- One of three fingers that close round a strawberry, 25 to 45 mm across, and lift it without a bruise.
- Datum: the mouth of its holder; the finger points away from it.
- Holder: a socket 16.1 mm in diameter and 6 mm deep, 19 mm outside. The finger is glued in, and air comes through the socket's floor.
- Air: +80 kPa must curl the finger inward by 20°, and -50 kPa must open it by 20°.
- Force: about 1.5 N at the tip, from 0.05 N m at the root.
- The berry lies on the side that faces the other two fingers.
- Touches food, juice and wet leaves; wiped clean every day.
- 90 a year.

A hollow finger curls if one side stretches and the other doesn't. So the back has three folds at 7 mm pitch, which open under pressure, and the berry's side is a flat pad with a 2.5 mm wall. Suction closes the folds and bends the finger back. It needs no hinge or metal near the fruit.

Silicone is soft, stretches far and can be had in food grade. The finger stands 33 mm out of its holder. In the valleys, where it must flex, the wall is 2 mm along the radius and 1.5 mm at its thinnest, square to the chamber's sloping flanks. The pad fills the folds on its side, so juice has fewer corners to sit in.

The 16 mm root is glued over its full 6 mm, with a 12 mm opening for air and core. The finger is pressed between two jaws round a core. The chamber's folds are up to 17.4 mm across, so the root must stretch by 45% as the finger is stripped off, which silicone bears. That makes it one piece, with no glued seam in its walls.

CAD program (CadQuery, mm):

```python
"""Finger. Its ribbed back (+x) stretches more than its flat pad, so that pressure curls it."""

import cadquery as cq

FINGER_L = 33
FINGER_ROOT = (16, 6)
RIB_PITCH = 7


def block(x0, x1, y0, y1, z0, z1):
    return cq.Workplane("XY").box(x1 - x0, y1 - y0, z1 - z0, centered=False).translate((x0, y0, z0))


def bellows(valley, crest, first):
    ribs = [q for k in range(3) for q in ((valley, first + k * RIB_PITCH), (crest, first + (k + 0.5) * RIB_PITCH))]
    return ribs + [(valley, first + 3 * RIB_PITCH)]


def spun(root, valley, crest, tip, tip_radius):
    """A ribbed solid of revolution about z, with rounded crests and a rounded tip."""
    start = (0, -FINGER_ROOT[1])
    points = [start, (root, -FINGER_ROOT[1]), *bellows(valley, crest, 1.5), tip, (0, tip[1]), start]
    profile = (
        cq.Sketch()
        .polygon(points)
        .vertices(">X")
        .fillet((crest - valley) / 3)
        .reset()
        .vertices(cq.selectors.NearestToPointSelector((tip[0], tip[1], 0)))
        .fillet(tip_radius)
        .reset()
    )
    return cq.Workplane("XZ").placeSketch(profile).revolve(360, (0, 0, 0), (0, 1, 0))


def finger_chamber():
    room = spun(6, 6, 9, (4.2, FINGER_L - 2.5), 1.5)
    return room.cut(block(-20, -6.3, -20, 20, -10, FINGER_L))


pad = (
    cq.Workplane("XY", origin=(0, 0, 1))
    .polyline([(-8.8, -3.5), (-4, -4.5), (-4, 4.5), (-8.8, 3.5)])
    .close()
    .extrude(FINGER_L - 5)
)

result = (
    spun(FINGER_ROOT[0] / 2, 8, 12, (6, FINGER_L), 3)
    .cut(block(-20, -8.8, -20, 20, 0, FINGER_L))
    .union(pad)
    .cut(finger_chamber())
)
```
